- Passes the drive from a hand-pulled gear to the flywheel's pinion in a toy gyroscope.
- Datum: the top of the post it sits on, 4.6 mm across. A fixed steel shaft of 2.0 mm rises from it. A facing pad, also 4.6 mm across, lies at 4.4 mm.
- Driver: 48 teeth, module 0.5, 20°, 24.15 mm away, with its face from 2.0 to 4.3 mm. It swings in and out of mesh.
- Driven: a 10-tooth pinion with a profile shift of +0.4 module, 14.7 mm away, from 0.2 to 4.7 mm.
- It has to turn as fast as its driver.
- Other parts, up to 1.7 mm high, pass underneath from 10 mm off the axis outward.
- 0.12 N m at worst, up to about 1,500 rpm while coasting.
- One per toy, 50,000 a year, oiled once.

Equal speed with the driver means 48 teeth of module 0.5, 25 mm over the tips. That is wide enough to reach over the parts that pass underneath, so the toothed rim can't sit on the post. I raise it to between 2.3 and 4.3 mm, with its top level with the driver's, and let a 4.6 mm hub reach down to the post. While it stands square, the rim clears what is below by 0.6 mm.

Hub and rim together give a bore 4.2 mm long, 3.9 mm of it straight, to steady so wide a wheel on a 2 mm shaft. The bore is 2.1 mm, and the gear has 0.1 mm of play at each end. So the rim can still tip by 0.1 / 3.9 × 12.5 = 0.32 mm and sink by another 0.04 mm. A rim as wide as the driver's, with its underside at 2.0 mm, would clear the parts below by only 0.3 mm and could rub on them, by 0.06 mm. That is why the underside is at 2.3 mm, which leaves 0.24 mm free at worst.

It is moulded in acetal, which runs on oiled steel. The tooth force is 120 N mm / 12 mm = 10 N, or 10 / (2.0 × 0.5 × 0.4) = 25 MPa at the root.

The upper face has a dish 0.5 mm deep. The mould's gate lies in it, so its stub can't rub on the pad.

The part in build123d (millimetres):

```python
"""Idler gear. It turns about the z axis, and the top of the post it sits on is at z = 7.8."""

import functools
import math
from build123d import *

INSIDE_R = 0.6
PLAY = 0.1  # the unit of clearances
PRESSURE_ANGLE = 20
BACKLASH = 0.06  # off each tooth
ROOT_ROUND = 0.45  # modules; the roots are rounded right across
MODULE = 0.5
WHEEL_TEETH = 48
WHEEL_Z = 10.1  # so high that the rim clears the parts below even when it tips
WHEEL_T = 2
WHEEL_DISH = (10.3, 0.5)  # radius and depth; the gate's stub lies in it
GEAR_PLAY = 0.1  # at each end
GEAR_TOP_Z = WHEEL_Z + WHEEL_T
IDLER_HUB_D = 4.6
IDLER_SEAT_Z = 7.8
IDLER_SHAFT_D = 2
STEP_CHAMFER = 0.15
UP = (Align.CENTER, Align.CENTER, Align.MIN)


def polar(radius, angle):
    return (radius * math.cos(math.radians(angle)), radius * math.sin(math.radians(angle)))


def level(z):
    return Plane.XY.offset(z)


def outline(*points, plane=Plane.XZ, rounded=(), radius=INSIDE_R):
    """A face through the points; a pair of points is an arc through the first to the second."""
    with BuildSketch(plane) as face:
        with BuildLine():
            here = points[0]
            for step in (*points[1:], points[0]):
                if isinstance(step[0], tuple):
                    ThreePointArc(here, *step)
                    here = step[1]
                elif step != here:
                    Line(here, step)
                    here = step
        make_face()
        for corner in rounded:
            fillet(face.vertices().sort_by_distance((*corner, 0))[0], radius)
    return face.sketch


def toothed(module, teeth, z, shift=0, addendum=1, tip_round=0):
    """An involute gear's outline with round roots, and a tooth on +x."""
    angle = math.radians(PRESSURE_ANGLE)
    pitch = module * teeth / 2
    base, root, tip = pitch * math.cos(angle), pitch + module * (shift - 1.25), pitch + module * addendum
    thickness = module * (math.pi / 2 + 2 * shift * math.tan(angle)) - BACKLASH

    def flank(radius, at, side):
        roll = math.acos(base / radius)
        return polar(radius, at + side * math.degrees(thickness / (2 * pitch) + math.tan(angle) - angle - math.tan(roll) + roll))

    low, step = max(base, root + ROOT_ROUND * module), 360 / teeth
    middle = (low + tip) / 2
    points = [flank(low, 0, -1)]
    for k in range(teeth):
        at, following = k * step, (k + 1) % teeth * step
        crest = (polar(tip + tip_round, at), flank(tip, at, 1)) if tip_round else flank(tip, at, 1)
        points += [(flank(middle, at, -1), flank(tip, at, -1)), crest, (flank(middle, at, 1), flank(low, at, 1)), (polar(root, at + step / 2), flank(low, following, -1))]
    return outline(*points, plane=level(z))


def bore(diameter, low, high):
    """A gear's bore, with a lead-in at each end."""
    radius, lead = diameter / 2, STEP_CHAMFER
    return outline((0, low), (radius + lead, low), (radius, low + lead), (radius, high - lead), (radius + lead, high), (0, high))


def gear_wheel(hub_d):
    dish_r, depth = WHEEL_DISH
    dish = ((hub_d / 2, GEAR_TOP_Z), (hub_d / 2 + depth, GEAR_TOP_Z - depth), (dish_r - depth, GEAR_TOP_Z - depth), (dish_r, GEAR_TOP_Z))
    with BuildPart() as wheel:
        extrude(toothed(MODULE, WHEEL_TEETH, WHEEL_Z), WHEEL_T, dir=(0, 0, 1))
        revolve(outline(*dish), Axis.Z, mode=Mode.SUBTRACT)
    return wheel.part


@functools.cache
def make_idler_gear():
    low = IDLER_SEAT_Z + GEAR_PLAY
    with BuildPart() as gear:
        add(gear_wheel(IDLER_HUB_D))
        with Locations((0, 0, low)):
            Cylinder(IDLER_HUB_D / 2, WHEEL_Z - low, align=UP)
        revolve(bore(IDLER_SHAFT_D + PLAY, low, GEAR_TOP_Z), Axis.Z, mode=Mode.SUBTRACT)
    return gear.part


result = make_idler_gear()
```
